This is the rear half of a robot controller's case. It holds the circuit board and hangs the controller on the robot's frame. Datum is the centre of the board's rear face, with x to the right, y up and z forward.

- **Board:** 98 × 69 × 1.6 mm, with screw holes at (−46, 31), (46, 31) and (46, −31). Solder joints stand out behind it.
- **Front cover:** meets this part at z = −5 with a 104 × 76 mm outline. It has posts for 2.2 × 9.5 mm tapping screws at those three points. Two lips, 30 mm wide, lap behind z = −5 at top and bottom, with their inner faces at y = ±38.15.
- **Frame:** a channel 100 mm long behind the case, with end faces at x = ±50 and M4 threads in them at y = ±8, z = −25. A plain 4.2 mm hole lies midway between each two threads.

The controller weighs about 140 g, and pupils push plugs into it. 10,000 a year, used indoors.

The frame's threads lie in the channel's end faces, so the base reaches back with an ear at each end and is screwed on from the sides. I mould it in ABS with 2.1 mm walls. The ears run back to z = −30.5, while the rest of the rim stops at z = −17.5. At the screws each ear clears the channel by about 0.07 mm, so tightening hardly bends it. The ear holes need a slide on each side of the mould.

The front deck lies at z = −5, which leaves 5 mm for solder joints. Three standoffs rise to the board at its screw holes, and six slim rests support it elsewhere against the push of plugs.

The case screws enter from behind, with their heads sunk in wells inside the standoffs. Under each head 2.1 mm of plastic remains, so 9.5 − 2.1 − 1.6 = 5.8 mm of screw bites into the cover's post. Between the corner lobes the edge is drawn in to y = ±38, which lets the cover's lips pass with 0.15 mm to spare.

CAD program (FreeCAD, mm):

```python
"""Case base."""

import math

import FreeCAD as App
import Part
from FreeCAD import Vector

GRID = 8
HOLE = 4.2  # passes M4
PLAY = 0.1  # tolerance for picking out the edges to be rounded
DRAFT = 1
FINE_DRAFT = 0.6
CHANNEL_W = 30
BODY_END = 10
FLANGE_HOLE = 5.5  # from the web's outer face
STATION = 2 * GRID
BODY_STATIONS = 6
BODY_L = (BODY_STATIONS - 1) * STATION + 2 * BODY_END
POST_T = 8
WAIST_Y = POST_T / 2 + GRID
SPINE_Y = WAIST_Y + CHANNEL_W / 2
CASE_Y = -3.5  # the board's rear face as placed in the robot, where y runs to the back
CASE_W, CASE_H, CASE_R = 104, 76, 7
DECK_Z, BASE_BACK, EAR_BACK = -5, -17.5, CASE_Y - SPINE_Y
BASE_WALL = 2.1
LOBE_H, LOBE_ROOT, LOBE_X, LOBE_DROP = 44, 29, 34, 4
EAR_ROOT, EAR_TIP = 19, 11.5
LOBE_BLEND, EAR_BLEND = 3, 4
EAR_HOLE_Z = EAR_BACK + FLANGE_HOLE
CASE_SCREWS = [(-46, 31), (46, 31), (46, -31)]
BOARD_RESTS = [(-46, -31.5), (-15, -32), (17.5, -32), (-7.5, 31), (17, 31), (-5, 5)]
TAPPING_CLEAR = 2.5
TAPPING_WELL = 5
SIDES = (-1, 1)


def rounded(corners, radii):
    """A closed outline with each corner rounded to its own radius."""
    arcs = []
    for i, (corner, r) in enumerate(zip(corners, radii)):
        back = (corners[i - 1] - corner).normalize()
        ahead = (corners[(i + 1) % len(corners)] - corner).normalize()
        half = back.getAngle(ahead) / 2
        inward = (back + ahead).normalize()
        reach = r / math.tan(half)
        arcs.append(Part.Arc(corner + back * reach, corner + inward * (r / math.sin(half) - r), corner + ahead * reach))
    edges = []
    for arc, following in zip(arcs, arcs[1:] + arcs[:1]):
        edges.append(arc.toShape())
        edges.append(Part.LineSegment(arc.EndPoint, following.StartPoint).toShape())
    return Part.Wire(edges)


def prism(points, reach=150, blend=0):
    """A polygon drawn out both ways from the YZ plane."""
    corners = [Vector(-reach, y, z) for y, z in points]
    if blend:
        outline = rounded(corners, [blend] * len(corners))
    else:
        outline = Part.makePolygon(corners + corners[:1])
    return Part.Face(outline).extrude(Vector(2 * reach, 0, 0))


def base_form(wall):
    """The base's outside, or with a wall the room that is open to the back."""
    slope = math.tan(math.radians(FINE_DRAFT))
    half_w = BODY_L / 2 + BASE_WALL - wall + slope * (BASE_BACK - 1 - EAR_BACK + 1)
    grow = slope * (DECK_Z - EAR_BACK + 1)
    lobe, waist, shift = LOBE_H - wall + grow, CASE_H / 2 - wall + grow, 0.45 * wall
    top = DECK_Z - wall
    run = LOBE_H - CASE_H / 2
    flank = math.atan2(run, LOBE_X - LOBE_ROOT)

    sections = []
    for z in (EAR_BACK - 1, top):
        inset = slope * (z - EAR_BACK + 1)  # the draft draws the outline in
        aside = shift + inset * math.tan(flank / 2)
        quarter = [(half_w - inset, lobe - inset), (LOBE_X + aside, lobe - inset), (LOBE_ROOT + aside, waist - inset)]
        radii = [CASE_R + 2 - wall - inset, LOBE_BLEND + BASE_WALL - wall - inset, LOBE_BLEND + wall + inset]
        upper = quarter + [(-x, y) for x, y in quarter[::-1]]
        plan = upper + [(-x, -y) for x, y in upper]
        sections.append(rounded([Vector(x, y, z) for x, y in plan], (radii + radii[::-1]) * 2))
    form = Part.makeLoft(sections, True, True)

    if wall:
        form = form.makeFillet(wall / 3, [e for e in form.Edges if e.CenterOfMass.z > top - PLAY])
    for s in SIDES:
        edge = CASE_H / 2 + 0.6 - 0.3 * wall
        form = form.cut(prism([(s * (edge - run), top + LOBE_DROP), (s * (edge + 2 * run), top - 2 * LOBE_DROP), (s * (edge + 2 * run), top + LOBE_DROP)]))
    return form


def behind_base():
    """All that lies behind the base's rim and its two ears."""
    rim = [(70, BASE_BACK), (EAR_ROOT, BASE_BACK), (EAR_TIP, EAR_BACK)]
    return prism([(70, -60), *rim, *[(-y, z) for y, z in rim[::-1]], (-70, -60)], blend=EAR_BLEND)


lean = -DECK_Z * math.tan(math.radians(DRAFT))
part = base_form(0).cut(behind_base()).cut(base_form(BASE_WALL))

studs = []
for x, y in CASE_SCREWS:  # standoffs with sunk screw heads
    studs.append(Part.makeCone(TAPPING_WELL / 2 + 1.2, TAPPING_WELL / 2 + 1.2 - lean, -DECK_Z, Vector(x, y, DECK_Z)))
for x, y in BOARD_RESTS:
    studs.append(Part.makeCone(1, 1 - lean, -DECK_Z, Vector(x, y, DECK_Z)))
part = part.multiFuse(studs)

for x, y in CASE_SCREWS:
    part = part.cut(Part.makeCylinder(TAPPING_CLEAR / 2, 10, Vector(x, y, DECK_Z)))
    part = part.cut(Part.makeCone(TAPPING_WELL / 2, TAPPING_WELL / 2 - lean, -DECK_Z, Vector(x, y, DECK_Z - BASE_WALL)))
for k in (-1, 0, 1):
    part = part.cut(Part.makeCylinder(HOLE / 2, 2 * CASE_W, Vector(-CASE_W, k * GRID, EAR_HOLE_Z), Vector(1, 0, 0)))

result = part.removeSplitter()
Part.show(result)
```
